- Quietens the whine at the outlet of a robot vacuum's 25 W blower without throttling it.
- Datum: the centre of the outlet's flat face.
- Outlet: 21 mm wide and 17 mm high inside; 24 × 20 mm over its walls.
- The air blows on through slots in the robot's curved side wall. That wall comes closest at the outer side: 14 mm from the centre it stands only 8 mm beyond the outlet's face.
- The air is filtered, dry and slightly warm.
- No load but the air stream; it must not come loose or shed bits.
- 100,000 a year, one per robot.

To absorb sound without costing suction, the foam should line the air stream and not cross it. So the piece is a collar, and its 21 × 17 mm opening continues the outlet exactly.

Open-cell foam lets sound into its pores. The collar measures 28 × 25 mm outside, which gives walls of 3.5 and 4 mm. These cover the blower's 1.5 mm rim, where the collar is glued, and stand out beyond it.

It is 6 mm deep. At the tight outer side that leaves 2 mm to the robot's wall, so the foam isn't crushed there, and the air can spread to the slots.

The section is the same right through, so one stroke of a steel-rule die cuts it from sheet. Outer corners have a radius of 3 mm and inner ones 1 mm.

CAD program (CadQuery, mm):

```python
"""Exhaust foam. A collar that lines the fan's outlet against its whine, and leaves the bore free."""

import cadquery as cq

FAN_Z = (30, 50)

height = FAN_Z[1] - FAN_Z[0]

bore = cq.Workplane("XY").rect(height - 3, 21).extrude(6).edges("|Z").fillet(1)

result = (
    cq.Workplane("XY")
    .rect(height + 5, 28)
    .extrude(6)
    .edges("|Z")
    .fillet(3)
    .cut(bore)
)
```
